A balancer pulls on a robot's lower arm through a spherical roller bearing, and this pin joins the two. Measured inward from the outer prong's outside face, that prong has a 50 mm bore and is 37 mm thick. The bearing, 40 mm bore and 23 wide, sits between two spacers in a stack of 56 mm that ends against the inner prong at 96. There the bore is 40 mm, 20 deep, followed by a 21 mm hole through the last 26 mm to a flat for an M20 locknut. The pull reaches 32 kN and changes with every swing. The stack must be clamped without drawing the prongs together. A fitter removes the pin from outside, in a dusty, splashed cell; 400 a year. The balancer's springs pull with over 12 kN even at their slackest, so a tool takes their load off the pin before it is drawn.

Clamping the stack without bending the fork settles the shape. A 50 mm barrel slides in the outer prong, and its shoulder presses spacers and bearing against the inner one. The nut's pull therefore goes through the stack and the inner prong, and not through the outer one.

The bearing fixes the shank at 40 mm. It is 75 mm long and ends 1 mm short of its bore's floor, so the shoulder seats first. With supports 49.5 and 38 mm from the load, 32 kN bends it by 690 N·m, or 110 MPa, which is modest for 42CrMo4 under a changing load. The shank has 0.02 mm of play and the barrel 0.04.

An M20 end takes the locknut. Outside, a hexagon of 32 mm lets a spanner hold the pin while the nut turns, and an M12 thread in its end takes a puller. Everything but the hexagon is round about one axis, so the pin is turned and the flats are milled. Zinc plating keeps rust off.

The model, in OpenSCAD:

```openscad
// Ear pin. z = 0 is the barrel's shoulder, 40 mm in from the outer prong's outside face, and z runs outward.

$fn = 96;
eps = 0.01;

PLAY = 0.04;        // off a pilot or shaft, on the diameter
SNUG = 0.02;        // of a ball bearing in its seat, or off a close pilot
LEAD = 0.8;         // lead-in chamfer

SHOULDER_Y = -120;      // the locknut's flat on the inner prong; y runs inward, from the outside face at FORK_OUT
BALANCER_Y = -194;
EAR_PIN_D = 40;
FORK_OUT = -262;
// the pin's barrel slides in the outer prong, and clamps spacers and bearing against a boss on the inner one
EAR_BARREL_D = 50;
EAR_STACK = 56;
EAR_BOSS_Y = BALANCER_Y + EAR_STACK / 2;

EAR_PIN_Y = EAR_BOSS_Y - EAR_STACK;      // the barrel's shoulder
EAR_BARREL_L = EAR_PIN_Y - FORK_OUT + 2;
EAR_PIN_L = SHOULDER_Y - EAR_PIN_Y - 27;

HEXAGON_ACROSS = 32;
HEXAGON_L = 12;

THREAD_D = 20;
THREAD_PITCH = 2.5;
THREAD_L = 53;

PULLER_D = 12;
PULLER_PITCH = 1.75;
PULLER_DEPTH = 20;

// Spanner flats on a pin's end, from low up to high.
module hexagon(across, low, high) {
    translate([0, 0, low])
        cylinder(r = across / sqrt(3), h = high - low, $fn = 6);
}

// The outside of a threaded end below its shoulder, with its relief.
function stud(d, pitch, shoulder, length) = [
    [d / 2 - 0.75 * pitch, shoulder],
    [d / 2 - 0.75 * pitch, shoulder - 2 * pitch],
    [d / 2, shoulder - 2 * pitch],
    [d / 2, shoulder - length + 2],
    [d / 2 - 2, shoulder - length],
    [0, shoulder - length]
];

// A pin with its head above z = 0 and a threaded end below its shank.
module headed_pin(head, head_t, d, length, thread, pitch, thread_l, play = PLAY) {
    r = (d - play) / 2;
    rotate_extrude()
        polygon(concat(
            [[0, head_t], [head / 2, head_t], [head / 2, 0],
             [r, 0], [r, LEAD - length], [r - LEAD, -length]],
            stud(thread, pitch, -length, thread_l)
        ));
}

// A blind tapped hole down from z = 0, with its core drilled two pitches deeper.
module tapped_hole(d, pitch, depth) {
    translate([0, 0, -depth])
        cylinder(d = d, h = depth + eps);
    translate([0, 0, -depth - 2 * pitch])
        cylinder(d = d - pitch, h = 2 * pitch + eps);
}

difference() {
    union() {
        headed_pin(EAR_BARREL_D - PLAY, EAR_BARREL_L, EAR_PIN_D, EAR_PIN_L,
                   THREAD_D, THREAD_PITCH, THREAD_L, SNUG);
        hexagon(HEXAGON_ACROSS, EAR_BARREL_L - eps, EAR_BARREL_L + HEXAGON_L);
    }
    translate([0, 0, EAR_BARREL_L + HEXAGON_L])
        tapped_hole(PULLER_D, PULLER_PITCH, PULLER_DEPTH);
}
```
